Please draw the front and top of the hood on a dispenser's moving carriage. It keeps fingers and glue out of a screw and belt drive. Two flat side sheets are welded to it, with their inner faces at x = ±50.35.

Heights z are from the bench, y is back from the machine's front edge. Inside, a bearing block comes forward to y = 305. Two pulleys reach z = 766.3; the front one starts at y = 313.5. A back panel stands at y = 470 to 471.5, up to z = 789, and a cable arm leaves it to the rear with its top at z = 772.5.

Outside, a plate on the vertical slide passes in front with its rear face at y = 297. The slide's foot rises to z = 440 between y = 297 and 321. Air tubes rub lightly along the hood. It must fit under z = 850. Needed: 300 a year.

The front wall has only 8 mm to live in, between the moving plate and the bearing block. Steel sheet of 1.52 mm with its outer face at y = 301 leaves 4 mm to the plate and 2.5 mm to the block.

One strip, 100.7 mm wide, makes front, top and rear lip. The front runs from z = 457, above the slide's foot, to the corner at z = 768. That corner is rolled to 12.5 mm inside, and the top clears the front pulley by about 2 mm. From there the top rises to z = 795 at y = 479.

A 12 mm lip turns down at the rear. It ends at z = 783, so it overlaps the back panel by 6 mm and still leaves the cable arm free. The strip is laser-cut, its long edges are broken by 0.2 mm, and it is powder coated after welding.

The model, in build123d:

```python
"""Hood wrap."""

from build123d import *

UP = (0, 0, 1)
RIGHT = (1, 0, 0)
BACK = (0, 1, 0)
SHEET = 1.52
EDGE_BREAK, LONG_EDGE, LONG_RIM = 0.2, 15, 75  # sheet that is too large to tumble is brushed at the bench, along its outline, vents and windows
ALLOWANCE = 0.35  # a side, for coat and bending, where the hood goes over the 100 mm wide plate that carries it
SADDLE_L = 100
Z_PLATE_ZS = (457, 745)
HOOD_W = SADDLE_L + 2 * ALLOWANCE
HOOD_YS = (301, 479)
HOOD_TOP_ZS = (768, 795)
HOOD_R = 12.5


def folded(axis, start, end, points, t=SHEET, radii=None):
    """A folded strip from start to end along the axis. The points, in the two other coordinates, run anticlockwise round its outside; the metal lies to their left."""
    line = [Vector(*p) for p in points]
    ways = [(b - a).normalized() for a, b in zip(line, line[1:])]
    lefts = [Vector(-w.Y, w.X) for w in ways]
    inner = [p + (a + b) * (t / (1 + a.dot(b))) for p, a, b in zip(line, lefts[:1] + lefts, lefts + lefts[-1:])]
    with BuildSketch() as section:
        Polygon(*line, *inner[::-1], align=None)
        for k, r in enumerate(radii or [t] * (len(line) - 2), 1):
            hollow_left = ways[k - 1].cross(ways[k]).Z > 0
            fillet(section.vertices().sort_by_distance((inner if hollow_left else line)[k])[0], r)
            fillet(section.vertices().sort_by_distance((line if hollow_left else inner)[k])[0], r + t)
    plane, way = {"x": (Plane.YZ.offset(start), RIGHT), "y": (Plane.XZ.offset(-start), BACK), "z": (Plane.XY.offset(start), UP)}[axis]
    extrude(plane * section.sketch, end - start, dir=way)


def break_edges(piece, size, t=SHEET):
    """Breaks a cover's long cut edges and the rims of its vents and windows, on both faces. With a size of 0 it is as laser and brake leave it."""
    if size:
        faces = [face for face in piece.faces() if 2 * face.area > t * sum(edge.length for edge in face.edges())]  # all but the narrow faces of the cuts
        outline = [edge for face in faces for edge in face.outer_wire().edges()]
        rims = [edge for face in faces for rim in face.inner_wires() if rim.length > LONG_RIM for edge in rim.edges()]
        chamfer([edge for edge in outline if outline.count(edge) == 1 and edge.length > LONG_EDGE] + rims, size)


HOOD_LINE = [(HOOD_YS[1], HOOD_TOP_ZS[1] - 12), (HOOD_YS[1], HOOD_TOP_ZS[1]), (HOOD_YS[0], HOOD_TOP_ZS[0]), (HOOD_YS[0], Z_PLATE_ZS[0])]
edge = EDGE_BREAK

with BuildPart() as wrap:
    folded("x", -HOOD_W / 2, HOOD_W / 2, HOOD_LINE, radii=[SHEET, HOOD_R])
    break_edges(wrap, edge)

result = wrap.part
```
